A canopy door must stop at 100° and stay there in a fresh wind until someone releases it by hand. Design the link between door and frame; there are five doors a set, so 1,500 links a year.

Take the hinge axis as datum, 7 mm outside the wall's skin. With the door shut, the pin on the door is 150 mm along the wall from the hinge and the pin on the frame 330 mm, both 93 mm inward of the axis. Both pins are vertical, 8 mm in diameter, with a 3.4 mm shoulder under the head. The link lies flat on them.

Wind of 10 m/s on the largest door gives 20 N m about the hinge, either way. The place is damp, and gloves are usual.

The distance between the pins is 180 mm when shut, dips to 166 and reaches 369 at 100°. So the link turns on the door pin and slides on the frame pin, in a slot from 164 to 369 mm. The slot's end is the door stop.

At that end the slot turns aside into an 11 mm notch. Pushed sideways, the link hooks over the pin; a push back frees it, with the door eased 0.7° toward shut. The notch leans back 15°, so closing gusts seat it. Opening gusts could unhook a plain notch: its far side leans 13° off square to the pull, so friction must exceed 0.24, and damp zinc may give less. The next closing gust would then slam the door. So the notch's blind end is widened by 2 mm, away from the door pin, into a round seat. From the line of pull, the seat's wall reaches 45° round the pin toward the notch's mouth, so it holds the pin against opening gusts without friction. These must still be tested.

At 100° the link pulls 163 mm from the hinge, so 20 N m makes 123 N. Beside the slot 13.8 x 3 mm remain, only 3 MPa. Closing gusts press on it instead. As a pin-ended strip it buckles at about 470 N, nearly four times the load.

S235, 3 mm thick, fits the shoulder with 0.4 mm of play. It is laser-cut flat and zinc-plated, since paint would wear off in the slot.

The part in build123d (millimetres):

```python
"""Door stay. The origin is the door pin's axis, at the link's underside; x runs along the slot toward the frame pin."""

import math
from build123d import *

X = Vector(1, 0, 0)
CUT = Mode.SUBTRACT
HINGE_OUT = 7
DOOR_SWING = 100
STAY_DEPTH = 86
STAY_ON_DOOR = 150
STAY_ON_FRAME = 330


def mid(span):
    return sum(span) / 2


def polar(r, angle):
    return r * math.cos(math.radians(angle)), r * math.sin(math.radians(angle))


STAY_T = 3
STAY_PIN = 8
STAY_W, STAY_NOTCH_L, STAY_NOTCH_ANGLE = 22, 11, 105
STAY_SEAT = 2  # the notch's blind end is widened by this, away from the door pin


def stay_reach(angle):
    """Between the stay's two pins, with the door open by this angle."""
    return (Vector(STAY_ON_DOOR, STAY_DEPTH + HINGE_OUT).rotate(Axis.Z, -angle) - Vector(STAY_ON_FRAME, STAY_DEPTH + HINGE_OUT)).length


near, far = min(stay_reach(a) for a in range(DOOR_SWING)) - 2, stay_reach(DOOR_SWING) - 0.1
notch = Vector(polar(STAY_NOTCH_L, STAY_NOTCH_ANGLE))
with BuildPart() as stay:  # pushed aside at the slot's end, it hooks its notch over the pin and holds the door open
    with BuildSketch():
        SlotCenterPoint((far / 2, 0), (far + 2, 0), STAY_W)
        with Locations(X * far + notch):
            Circle(STAY_W / 2 + 1)
        Circle(STAY_PIN / 2 + 0.1, mode=CUT)
        SlotCenterPoint((mid((near, far)), 0), (far, 0), STAY_PIN + 0.2, mode=CUT)
        SlotCenterPoint(X * far + notch / 2, X * far + notch, STAY_PIN + 0.2, mode=CUT)
        with Locations(X * (far + STAY_SEAT) + notch):  # the seat holds the pin against opening gusts
            Circle(STAY_PIN / 2 + 0.1, mode=CUT)
    extrude(amount=STAY_T)

result = stay.part
```
